This part is the outer chain guide of a front derailleur, with everything that joins it to the inner guide plate and to two swinging links.

Datum: seat-tube axis at mid-clamp, x forward, y toward the frame's middle, z up, in the small-ring position.

- Chain: 7.3 mm wide, centred on y -39.8, over a large ring of 50 to 56 teeth.
- Outer link's foot: x -28.35 to -13.35, pin at y -39, z -12.
- Inner link with spring: x -29.0 to -5.7, pin at y -26.6, z -28.2.
- Pins: 4.45 mm, with 3.45 mm tails at the rear for riveting.
- Inner plate: 1.5 mm thick, chain face at y -33.7, welded on edge to edge below z -37.5 and at the nose. Its tail, face at y -32.2, has an M4 thread at x -84.9, z -77.4; this joint must come apart.

The pins pull away from each other with 225 N; the chain adds 60 N on the inner plate. Wet, gritty, in view. 150,000 a year.

One strip of 1.5 mm S355, cut and folded in a progressive die, gives the outer plate and three straps across the chain: a 13.1 mm bridge, a narrow nose and a tail. The plates end up 12.2 mm apart. The piece is about 120 mm long, and its lower edge curves with the ring.

Two ears rise from the bridge, 15.5 mm apart inside, for the outer link's foot. Two lugs on the inner flange stand 23.9 mm apart for the inner link and spring. Front holes are 4.5 mm and rear ones 3.5 mm, so each pin's shoulder lands on the rear ear. They are reamed in line after welding.

The bends are as tight as 0.8 of the thickness, which calls for the cold-forming grade S355MC. A swell 0.25 mm deep stiffens nothing much; it presses the chain off the large ring. The tail tab has a 4.5 mm clearance hole for an M4 screw.

Case hardening resists the chain, and chrome the weather.

The part in FreeCAD (millimetres):

```python
"""Cage."""

import FreeCAD as App
import Part
from FreeCAD import Vector
from math import cos, radians, sin, tan

LEAD_IN = 0.3
LINK = 20
OUTER_TOP, INNER_TOP = (-39, 8), (-26.6, -8.2)
OUTER_FOOT, INNER_FOOT = [(y, z - LINK) for y, z in (OUTER_TOP, INNER_TOP)]
PIN_D = 4.5
TAIL_D = 3.5
SHEET, FOLD_R, TIGHT_R = 1.5, 1.8, 1.2
OUTER_FACE, INNER_FACE = -47.4, -32.2
BRIDGE_X, BRIDGE_TOP, EAR_W, TOWER_X = (-27.4, -14.3), -17.6, 8, (-27.9, -6.4)
SPAN, FOLD_Z = INNER_FACE - OUTER_FACE, BRIDGE_TOP - FOLD_R - SHEET
SEAM_Z = -37.5
NOSE_DROP = 3
TAIL_SCREW = (-84.9, -77.4)
TAIL_HOLE = 4.5
BRIDGE = ((BRIDGE_X[0], FOLD_Z), 0, BRIDGE_X[1] - BRIDGE_X[0], 0, 0, FOLD_R)
NOSE = ((1.9, -24.9), -8, 4.6, 2.5, -6, FOLD_R)
TAIL = ((-92.9, -73.8), 140, 7.6, 0, 8, TIGHT_R)
SWELL = ((-26, -32.5), 22, 16, 4.5, 0.25)


def polar(r, angle, centre=(0, 0)):
    return centre[0] + r * cos(radians(angle)), centre[1] + r * sin(radians(angle))


def strap_ends(strap, far=False):
    """Where a strap's bend begins on the outer plate, or on its flange at the far side."""
    start, angle, width, skew, lean, radius = strap
    near, other = [(r + SHEET) * tan(radians(45 + side * lean / 2)) for side, r in ((-1, radius), (1, TIGHT_R))]
    if far:
        start = polar(near + SPAN * tan(radians(lean)) - other, angle + 90, polar(skew, angle, start))
    return [start, polar(width, angle, start)]


def root(strap, far=False):
    return [(*p, 0) for p in strap_ends(strap, far)]


OUTER_PLATE = [*root(TAIL), (-70, -45.5, 160), (-33.3, -31.4, 16), (BRIDGE_X[0], -21.4, 1), *root(BRIDGE), (-13.2, -21.7, 1.8), *root(NOSE),
               (6.6, -26.1, 0.5), (11.7, -27.5, 1.3), (4, -38.6, 10), (-27, -38.8, 125), (-66.6, -51.9, 100)]
LUG_TOP, NOSE_END = INNER_FOOT[1] + EAR_W / 2, [polar(NOSE_DROP, NOSE[1] - 90, p) for p in strap_ends(NOSE, True)]
TOWER = [*root(BRIDGE, True), (BRIDGE_X[1], -22.5, 1.5), (TOWER_X[1], LUG_TOP, 0), (TOWER_X[1], SEAM_Z, 1), (TOWER_X[0], SEAM_Z, 1), (TOWER_X[0], LUG_TOP, 0)]
NOSE_FLANGE = [*root(NOSE, True), *[(*p, 0) for p in NOSE_END[::-1]]]
TAIL_TAB = [*root(TAIL, True), (-80.3, -72.8, 4.2), (-80.3, -81.9, 3.8), (-85.6, -81.9, 3.5)]
EAR_X = (BRIDGE_X[0] - TIGHT_R, BRIDGE_X[1] + TIGHT_R)
LUG_X = (TOWER_X[0] - TIGHT_R, TOWER_X[1] + TIGHT_R)


def frame(origin, x_axis, normal):
    """The placement of a plane with this origin, x axis and normal."""
    return App.Placement(origin, App.Rotation(x_axis, normal.cross(x_axis), normal, "ZXY"))


def upright(y):
    """The plane at this y, with its own axes along x and z."""
    return frame(Vector(0, y, 0), Vector(1, 0, 0), Vector(0, -1, 0))


def rounded(plane, corners):
    """A face on a plane from corners (u, v, radius), the first of them sharp."""
    first = last = Vector(*corners[0][:2])
    edges = []
    for before, corner, after in zip(corners, corners[1:], corners[2:] + corners[:1]):
        radius = corner[2]
        point = Vector(*corner[:2])
        if not radius:
            edges.append(Part.LineSegment(last, point).toShape())
            last = point
            continue
        back = (Vector(*before[:2]) - point).normalize()
        ahead = (Vector(*after[:2]) - point).normalize()
        half = back.getAngle(ahead) / 2
        start, end = [point + way * (radius / tan(half)) for way in (back, ahead)]
        middle = point + (back + ahead).normalize() * (radius / sin(half) - radius)
        edges.append(Part.LineSegment(last, start).toShape())
        edges.append(Part.Arc(start, middle, end).toShape())
        last = end
    edges.append(Part.LineSegment(last, first).toShape())
    return placed(Part.Face(Part.Wire(edges)), plane)


def rod(diameter, x, at=(0, 0)):
    """A cylinder along x, from x[0] to x[1]."""
    return Part.makeCylinder(diameter / 2, x[1] - x[0], Vector(x[0], *at), Vector(1, 0, 0))


def lead_in(diameter, at, way):
    """The chamfer at a bore's mouth."""
    return Part.makeCone(diameter / 2 + LEAD_IN, diameter / 2 - LEAD_IN, 2 * LEAD_IN, Vector(*at), Vector(*way))


def folded_strap(strap):
    """The web that crosses from the outer plate, with its two bends."""
    (x, z), angle, width, skew, lean, radius = strap
    along = Vector(cos(radians(angle)), 0, sin(radians(angle)))
    up = along.cross(Vector(0, 1, 0))
    origin = Vector(x, OUTER_FACE, z)
    near, far, turns = radius + SHEET, TIGHT_R + SHEET, [tan(radians(45 + side * lean / 2)) for side in (-1, 1)]
    tops = [near * turns[0], near * turns[0] + SPAN * tan(radians(lean))]
    feet = [0, tops[1] - far * turns[1]]
    section = frame(origin - along * 5, Vector(0, 1, 0), along)
    fold = rounded(section, [(0, -5, 0), (0, tops[0], near), (SPAN, tops[1], far), (SPAN, -5, 0), (SPAN - SHEET, -5, 0),
                             (SPAN - SHEET, tops[1] - SHEET * turns[1], TIGHT_R), (SHEET, tops[0] - SHEET * turns[0], radius),
                             (SHEET, -5, 0)]).extrude(along * 30)
    above_feet = rounded(section, [(0, feet[0], 0), (SHEET, feet[0], 0), (SPAN - SHEET, feet[1], 0), (SPAN, feet[1], 0),
                                   (SPAN, 9, 0), (0, 9, 0)]).extrude(along * 30)
    side = [(0, 0, 0), (0, near, 0), (skew, SPAN - far, 0), (skew, SPAN, 0)]
    between_sides = rounded(frame(origin - up * 9, along, up),
                            [(u + width, w, 0) for u, w, _ in side] + side[::-1]).extrude(up * 18)
    return fold.common(above_feet).common(between_sides)


def ear(height):
    """An ear bent up along y from the edge x = 0 of a face z = 0, with its hole's axis at that height."""
    top, back = height + EAR_W, TIGHT_R + SHEET
    bend = rounded(upright(EAR_W),
                   [(-1, 0, 0), (-1, -SHEET, 0), (back, -SHEET, back), (back, top, 0), (TIGHT_R, top, 0), (TIGHT_R, 0, TIGHT_R)])
    half = EAR_W / 2
    tip = Part.Arc(Vector(0, half, height), Vector(0, 0, height + half), Vector(0, -half, height)).toShape()
    legs = Part.makePolygon([Vector(0, -half, height), Vector(0, -half, height - 20),
                             Vector(0, half, height - 20), Vector(0, half, height)])
    outline = Part.Face(Part.Wire([tip, *legs.Edges])).extrude(Vector(5, 0, 0))
    return bend.extrude(Vector(0, -2 * EAR_W, 0)).common(outline)


def trough(shape, grown=0):
    """The round-ended bar that presses a trough into a face z = 0; grown by the sheet, it is the bulge behind."""
    at, angle, length, width, depth = shape
    radius = (width ** 2 / 4 + depth ** 2) / (2 * depth)
    end, r = (length - width) / 2, radius + grown
    left, right = Vector(-end - r, 0, 0), Vector(end + r, 0, 0)
    low_left, low_right = Vector(-end, -r, 0), Vector(end, -r, 0)
    profile = Part.Wire([
        Part.Arc(left, Vector(*polar(r, 225, (-end, 0))), low_left).toShape(),
        Part.LineSegment(low_left, low_right).toShape(),
        Part.Arc(low_right, Vector(*polar(r, -45, (end, 0))), right).toShape(),
        Part.LineSegment(right, left).toShape(),
    ])
    bar = Part.Face(profile).revolve(Vector(0, 0, 0), Vector(1, 0, 0), 360)
    bar.rotate(Vector(0, 0, 0), Vector(0, 0, 1), angle)
    bar.translate(Vector(*at, radius - depth))
    return bar


def placed(part, plane):
    """A part moved from the origin into a plane's frame."""
    part.Placement = plane.multiply(part.Placement)
    return part


outside = upright(OUTER_FACE)
inside = upright(INNER_FACE)
cage = rounded(outside, OUTER_PLATE).extrude(Vector(0, SHEET, 0))

# The swell that pushes the chain off the large ring
behind = Part.makeBox(40, 40, 5, Vector(SWELL[0][0] - 20, SWELL[0][1] - 20, -SHEET / 2 - 5))
cage = cage.fuse(placed(trough(SWELL, SHEET).common(behind), outside))
cage = cage.cut(placed(trough(SWELL), outside))

for strap, flange in ((BRIDGE, TOWER), (NOSE, NOSE_FLANGE), (TAIL, TAIL_TAB)):
    cage = cage.fuse(folded_strap(strap)).fuse(rounded(inside, flange).extrude(Vector(0, -SHEET, 0)))

# Ears on the bridge, and lugs on the inner flange
for side, ear_x, lug_x in zip((-1, 1), BRIDGE_X, TOWER_X):
    ear_plane = frame(Vector(ear_x, OUTER_FOOT[0], BRIDGE_TOP), Vector(side, 0, 0), Vector(0, 0, 1))
    lug_plane = frame(Vector(lug_x, INNER_FACE, INNER_FOOT[1]), Vector(side, 0, 0), Vector(0, 1, 0))
    cage = cage.fuse(placed(ear(OUTER_FOOT[1] - BRIDGE_TOP), ear_plane))
    cage = cage.fuse(placed(ear(INNER_FOOT[0] - INNER_FACE), lug_plane))
for at, x in ((OUTER_FOOT, EAR_X), (INNER_FOOT, LUG_X)):
    cage = cage.cut(rod(TAIL_D, (x[0] - SHEET, x[0]), at))
    cage = cage.cut(rod(PIN_D, (x[1], x[1] + SHEET), at))
    cage = cage.cut(lead_in(PIN_D, (x[1] + SHEET, *at), (-1, 0, 0)))

cage = cage.cut(Part.makeCylinder(TAIL_HOLE / 2, SHEET, Vector(TAIL_SCREW[0], INNER_FACE, TAIL_SCREW[1]), Vector(0, -1, 0)))

result = cage.removeSplitter()
Part.show(result)
```
